A toy gripping hand needs a part that holds each digit in the palm and guides the 0.6 mm nylon line that curls it. All lengths count from its root end, which rests on a fixed stop. A child pushes it by hand into two fixed hoops of 15.2 mm bore, which level with its axis stand at 4 to 9.5 mm and 18 to 22 mm (thumb: 4 to 8 mm and 16.5 to 25 mm), and it must stay there. Two fixed ribs in the first 3.2 mm, 6.4 mm to each side, reach up to 3.6 mm behind the axis and must stop it turning. At 34.5 mm it runs on into the first moving length through a strip 14 mm wide and 0.8 mm thick, whose skin lies 5.5 mm behind the axis. There the digit bends 70° toward the palm and springs back. The line crosses that bend 4.5 mm in front of the axis, with up to 40 N. Indoor use; 250,000 a year.

The strip decides the material. Bent by 70° over a free length of 5 mm, it strains by 0.4 × 1.22 / 5 = 10%, which TPU of 55 to 60 Shore D should spring back from. The root is injection moulded in one piece with the moving lengths, so the strip needs no joint.

The outside is 15 mm, which leaves 0.2 mm of play in the hoops. The first 9 mm are open to the back, so the sides spring in while two 0.6 mm barbs pass the hoops and catch behind the lower one. The side walls end 3.5 mm behind the axis, 0.1 mm clear of the ribs that stop it turning.

Two bands close the palm side, and the stretches between and beyond them close the back. Two mould halves can then form the bore without a long core. Each band holds a small sleeve for the line, with a pad rounded to R1.2. The end flank leans by 35°, half of the bend, and so meets its neighbour face to face.

The model, in CadQuery:

```python
"""Tube root."""

import math
import cadquery as cq

DRAFT = 1
SHUT_OFF = 3  # slope of faces at which one mould half slides past the other
LEAD_IN = 0.5
FINGER_SLOTS = [(3.5, 10), (17.5, 22.5)]  # the hoops' spans at their foot, 9.7 mm behind the axis; their ends lean in by 3 degrees toward the palm side
TUBE_R, BORE_R = 7.5, 6.2
ROOT_L = 34.5
SHOULDER = 3.5  # the side walls end this far from the axis wherever the tube is open
BARB_H, BARB_W, BARB_LAND = 0.6, 3, 0.3  # one barb on each side of the root
BARB_Z = FINGER_SLOTS[0][0] + 0.3  # the foot of its 45 degree catch, just behind the lower hoop
HINGE_Y = -5.5  # the skin of the web, about which the notches' flanks are mitred
WEB_W = 14
WEB_T, WEB_CAMBER = 0.8, 0.2
CREASE = 54  # degrees from the middle of the back at which the pinch's two creases run out
PINCH = [  # distance from the hinge; the shares by which the back has sunk and its creases have spread
    (0, 1, 1), (1.5, 0.78, 0.66), (3, 0.5, 0.4), (4.5, 0.26, 0.2), (6.5, 0.06, 0.04), (8.5, 0, 0),
]
NOTCH = (70, SHOULDER + 1)  # the angle between its flanks, and how far they run out
NOTCH_Y, NOTCH_L, NOTCH_R = -4.6, 5, 1.5  # the round bottom of a notch
ROOT_BANDS = [(0, 9), (17.5, 24.5)]
SLEEVES = [5, 21]  # a small loop under a square window in each band
SLEEVE_W, SLEEVE_L, SLEEVE_T = 2.4, 2, 0.8
SLEEVE_Y, SLEEVE_CROWN = 4.4, 0.3  # the middle of its passage, and the rise of its rounded floor
GUIDE_Y, GUIDE_W, GUIDE_L, GUIDE_R = 4.8, 3.4, 4.6, 1.2  # the band is thickened and rounded there, for the taut line to run on
SLEEVE_FLOOR = SLEEVE_Y - SLEEVE_W / 2 + SLEEVE_CROWN


def tan(angle):
    return math.tan(math.radians(angle))


def wedges(spans, y_at, y0, y1, angle, half=12):
    """Prisms across x that cover the given z spans at y_at, and narrow toward +y by angle."""
    a, b = (y0 - y_at) * tan(angle), (y1 - y_at) * tan(angle)
    outlines = cq.Workplane("YZ")
    for z0, z1 in spans:
        outlines = outlines.polyline([(y0, z0 + a), (y1, z0 + b), (y1, z1 - b), (y0, z1 - a)]).close()
    return outlines.extrude(half, both=True)


def arch(r, y, foot, z0, z1):
    """A bar along z: a half round of radius r about y, on legs that spread by the draft until they reach foot."""
    way = math.copysign(1, y - foot)
    spread = r + abs(y - foot) * tan(DRAFT)
    return (
        cq.Workplane("XY", origin=(0, 0, z0))
        .moveTo(-r, y)
        .threePointArc((0, y + way * r), (r, y))
        .lineTo(spread, foot)
        .lineTo(-spread, foot)
        .close()
        .extrude(z1 - z0)
    )


def notch(half):
    """The notch at the hinge, open toward the palm side: round at the bottom, then mitred so that the flanks close face to face."""
    angle, top = NOTCH
    mitre = tan(angle / 2)
    knee = (NOTCH_L / 2 + HINGE_Y * mitre - NOTCH_Y * tan(SHUT_OFF)) / (mitre - tan(SHUT_OFF))
    side = [(NOTCH_Y, NOTCH_L / 2), *((y, (y - HINGE_Y) * mitre) for y in (knee, top))]
    return (
        cq.Workplane("YZ")
        .polyline([(y, ROOT_L - z) for y, z in side] + [(y, ROOT_L + z) for y, z in reversed(side)])
        .close()
        .extrude(half, both=True)
        .faces("<Y")
        .edges("|X")
        .fillet(NOTCH_R)
    )


def pinched_section(z, sunk, spread, hollow):
    """The tube's outline near a hinge: a back that flattens between two creases. Hollow: its bore, opened toward the palm side."""
    angle = math.radians(CREASE)
    back = -TUBE_R + sunk * (HINGE_Y + TUBE_R)
    x = TUBE_R * math.sin(angle) * (1 - spread) + WEB_W / 2 * spread
    y = -TUBE_R * math.cos(angle) * (1 - sunk) + (HINGE_Y + WEB_CAMBER) * sunk
    r = BORE_R if hollow else TUBE_R
    if hollow:
        wall = (TUBE_R - BORE_R) * (1 - sunk) + WEB_T * sunk
        x, y, back = x * BORE_R / TUBE_R, y * (back + wall) / back, back + wall
    mouth = r + (TUBE_R + 1) * tan(DRAFT)

    edges = [cq.Edge.makeThreePointArc(cq.Vector(-x, y, 0), cq.Vector(0, back, 0), cq.Vector(x, y, 0))]
    for side in (-1, 1):
        edges.append(cq.Edge.makeTangentArc(cq.Vector(side * r, 0, 0), cq.Vector(0, -1, 0), cq.Vector(side * x, y, 0)))
    if hollow:
        points = [cq.Vector(*p) for p in ((r, 0), (mouth, TUBE_R + 1), (-mouth, TUBE_R + 1), (-r, 0))]
        edges += [cq.Edge.makeLine(p, q) for p, q in zip(points, points[1:])]
    else:
        edges.append(cq.Edge.makeThreePointArc(cq.Vector(r, 0, 0), cq.Vector(0, r, 0), cq.Vector(-r, 0, 0)))
    outline = cq.Face.makeFromWires(cq.Wire.assembleEdges(edges)).clean()
    return outline.outerWire().moved(cq.Location(cq.Vector(0, 0, z)))


def pinched_bar(hollow):
    """The tube's outside, or its bore opened toward the palm side: round, with a pinch lofted up to the hinge."""
    reach = PINCH[-1][0]
    straight = cq.Solid.extrudeLinear(pinched_section(0, 0, 0, hollow), [], cq.Vector(0, 0, ROOT_L - reach))
    pinch = cq.Solid.makeLoft([pinched_section(ROOT_L - z, sunk, spread, hollow) for z, sunk, spread in PINCH])
    return cq.Workplane(obj=straight).union(cq.Workplane(obj=pinch))


def bands():
    """The stretches in which the tube is shut on the palm side and open to the back."""
    spans = [(-3, ROOT_BANDS[0][1]), ROOT_BANDS[1]]
    return wedges(spans, -BORE_R, -TUBE_R - 2, TUBE_R + 2, SHUT_OFF)


def beyond_shoulder(way):
    """All that lies past the side walls' edges, on the palm side (1) or the back (-1)."""
    return cq.Workplane("XY", origin=(0, way * (SHOULDER + TUBE_R + 1) / 2, ROOT_L / 2)).box(
        2 * TUBE_R + 4, TUBE_R + 1 - SHOULDER, ROOT_L + 2
    )


def tube_rooms():
    """The bore in two sets of stretches: behind each band it is open to the back, between the bands to the palm side."""
    back = arch(BORE_R, 0, -TUBE_R - 1, -1, ROOT_L + 1).union(beyond_shoulder(-1)).intersect(bands())
    front = pinched_bar(True).union(beyond_shoulder(1)).cut(bands())
    return back, front


def tube_end():
    """A prism that gives the root's end its slope."""
    r, slope, lean = TUBE_R + 2, tan(SHUT_OFF), tan(DRAFT)
    return (
        cq.Workplane("YZ")
        .polyline([(0, 0), (r, r * slope), (r, ROOT_L + 1), (-r, ROOT_L + 1), (-r, r * lean)])
        .close()
        .extrude(r, both=True)
    )


def sleeve(z, grow):
    """A line sleeve under a band; not grown, its passage, with a crowned floor, and the square window over it."""
    strap = arch(SLEEVE_W / 2 + grow, SLEEVE_Y, TUBE_R + 1, z - SLEEVE_L, z + SLEEVE_L).intersect(
        wedges([(z - SLEEVE_L / 2, z + SLEEVE_L / 2)], BORE_R, 0, TUBE_R + 2, -SHUT_OFF)
    )
    if not grow:
        crown = (
            cq.Workplane("YZ")
            .center(SLEEVE_FLOOR - SLEEVE_W / 2, z)
            .circle(SLEEVE_W / 2)
            .extrude(SLEEVE_W, both=True)
        )
        strap = strap.cut(crown)
    return strap


def line_guide(z):
    """A low pad inside a band, rounded where the line leaves it."""
    foot = (TUBE_R + BORE_R) / 2
    return (
        cq.Workplane("XZ", origin=(0, foot, z))
        .rect(GUIDE_W, GUIDE_L)
        .extrude(foot - GUIDE_Y, taper=DRAFT)
        .faces("<Y")
        .edges("|X")
        .fillet(GUIDE_R)
    )


def barbs():
    """The root is open to the back, so its sides spring in while these two ramps pass the hoops."""
    crest = BARB_Z - BARB_H
    ring = (
        cq.Workplane("XZ")
        .polyline([
            (TUBE_R - LEAD_IN, 2 * LEAD_IN), (TUBE_R, 2 * LEAD_IN), (TUBE_R + BARB_H, crest - BARB_LAND),
            (TUBE_R + BARB_H, crest), (TUBE_R, BARB_Z), (TUBE_R - LEAD_IN, BARB_Z),
        ])
        .close()
        .revolve(360, (0, 0, 0), (0, 1, 0))
    )
    return ring.intersect(cq.Workplane("XY").box(3 * TUBE_R, BARB_W, 3 * BARB_Z, centered=(True, False, True)))


def tube_root():
    """The finger tube from its root to the first hinge."""
    tube = pinched_bar(False).faces("<Z").edges().chamfer(LEAD_IN).intersect(tube_end())
    for room in (*tube_rooms(), notch(TUBE_R + 1)):
        tube = tube.cut(room)
    tube = tube.union(barbs())
    inside = cq.Workplane("XY").circle(TUBE_R - LEAD_IN).extrude(ROOT_L)
    for z in SLEEVES:
        tube = tube.union(line_guide(z)).union(sleeve(z, SLEEVE_T).intersect(inside))
        tube = tube.cut(sleeve(z, 0))
    return tube


result = tube_root()
```
